A sampling cup is pressed onto the sheet-metal floor of a duct with about 15 N, and this lip must seal it there, although the floor is dusty and not quite flat, and set the height of the blade that turns inside. The cup's rim is 80.6 mm inside and 83 mm outside, with a barb of 84 mm diameter 0.9 mm above its edge and a shoulder of 86 mm diameter 1.8 mm above it; the blade reaches 2.2 mm below that edge and should be bent 0.5 mm by the floor. Users pull the lip off by hand for cleaning, and 200 robots a year need one each.

Sealing and carrying are separate jobs, so the section has a part for each. A foot at the cup's bore ends 1.7 mm below the rim. It stands on the floor and leaves the blade its 0.5 mm of bend.

Outside it, a skirt 0.5 mm thick and 3.4 mm long flares at 60° from upright. Its edge hangs 1 mm lower than the foot, so it touches first and folds flat. A thicker skirt would take more of the 15 N before the foot came down.

The lip is held by stretch alone. Its collar is moulded 0.8 mm smaller in diameter than the rim and hooks behind the barb, so it peels off without tools and needs no glue.

Silicone is soft and stretches enough to be peeled off the mould's own barb. A split ring in the mould forms the waist above the skirt.

The model, in build123d:

```python
"""Cup lip, on the raised cup: z = 0 is the floor under the robot's tracks, and the rim's edge lies at z = 14.2."""

from math import cos, radians, sin
from build123d import *

CUP_BORE = 80.6
CUP_D = 86
CUP_RIM_D = 83
CUP_BARB_D = 84
CUP_BARB_H = 0.9
CUP_RIM_Z = 14.2
CUP_SHOULDER_Z = 16
LIP_STRETCH, LIP_SHELF_T, LIP_FOOT_Z, LIP_FOOT_W = 0.8, 0.6, 12.5, 0.5  # the cup stands on the lip's foot, with the blade 0.5 into the floor
SKIRT_ROOT, SKIRT_L, SKIRT_T, SKIRT_FLARE = (82, 13.2), 3.4, 0.5, 60  # root as diameter and z; flared so far from upright, 2 to 5 N lay it flat


def outline(corners, plane=Plane.XY):
    """A closed sketch through corners (u, v) or (u, v, fillet radius)."""
    with BuildSketch(plane) as sketch:
        with BuildLine():
            Polyline([c[:2] for c in corners], close=True)
        make_face()
        for u, v, radius in (c for c in corners if len(c) == 3):
            fillet(sketch.vertices().sort_by_distance((u, v, 0))[0], radius)
    return sketch.sketch


def half_section(corners):
    """What a turned piece is revolved from: corners are (diameter, z)."""
    return outline([(d / 2, *rest) for d, *rest in corners], Plane.XZ)


def lip_section():
    """As moulded: a foot, a thin skirt that flares outward, and a collar that hooks behind the rim's barb."""
    outside, neck, groove, hook, shelf = CUP_D - LIP_STRETCH, CUP_RIM_D - LIP_STRETCH, CUP_BARB_D - LIP_STRETCH, CUP_RIM_Z + CUP_BARB_H, CUP_RIM_Z - LIP_SHELF_T
    (root_d, root_z), out, down = SKIRT_ROOT, sin(radians(SKIRT_FLARE)), cos(radians(SKIRT_FLARE))
    tip = (root_d + 2 * SKIRT_L * out, root_z - SKIRT_L * down)
    edge = (tip[0] + 2 * SKIRT_T * down, tip[1] + SKIRT_T * out)
    return [(CUP_BORE, LIP_FOOT_Z), (CUP_BORE + 2 * LIP_FOOT_W, LIP_FOOT_Z), SKIRT_ROOT, tip, edge, (edge[0] - 2 * (shelf - edge[1]) * out / down, shelf), (outside, shelf),
            (outside, CUP_SHOULDER_Z), (neck, CUP_SHOULDER_Z), (neck, hook), (groove, hook), (groove, CUP_RIM_Z), (CUP_BORE, CUP_RIM_Z)]


with BuildPart() as lip:
    revolve(half_section(lip_section()), Axis.Z)

result = lip.part
```
